A robot's connector box has a flat 3 mm aluminium lid, 236 × 276 mm with corner radii of 15, and needs a seal against lint and splashes under it. The lid is held only at its corners, by M5 screws at ±107 and ±127 mm from its middle. There it rests hard on four round pads, 10 across, which stand 2 mm above the box's rim. The rim is about 6 mm wide along the sides. The lid is opened for service and mustn't bow much between its screws. Indoors, 5 to 40 °C, 600 a year.

The pads fix the gap at 2 mm, so the seal's free thickness sets its squeeze. I choose 3 mm, which gives 33 % at the corners and still leaves some squeeze midway, where the lid bows.

The screws are up to 254 mm apart, and a solid rubber would lift the thin lid between them. Soft closed-cell CR sponge presses far less and doesn't soak up water.

The outline follows the lid. The sides are 7 wide to cover the rim. The window's corners have a radius of 38, which leaves enough foam round the four 10 mm holes. Those holes fit over the pads and hold the gasket in place without glue while the lid goes on.

A flat shape in soft sheet is cut in one stroke on a steel-rule die, a cheap tool for 600 a year.

The model, in CadQuery:

```python
"""Lid gasket."""

import cadquery as cq

BOX_W = 230
BOX_H = 270

LID_SCREWS = [(x * (BOX_W / 2 - 8), y * (BOX_H / 2 - 8)) for x in (-1, 1) for y in (-1, 1)]
FOAM_T = 3
LID_PAD_D = 10
LID_OUTLINE, LID_WINDOW = (
    cq.Sketch().rect(BOX_W + 2 * out, BOX_H + 2 * out).vertices().fillet(r).reset()
    for out, r in ((3, 15), (-4, 38))
)

window = cq.Workplane("XY").placeSketch(LID_WINDOW).extrude(FOAM_T)

gasket = (
    cq.Workplane("XY")
    .placeSketch(LID_OUTLINE)
    .extrude(FOAM_T)
    .cut(window)
    .faces(">Z")
    .workplane(origin=(0, 0, 0))
    .pushPoints(LID_SCREWS)
    .hole(LID_PAD_D)
)

result = gasket
```
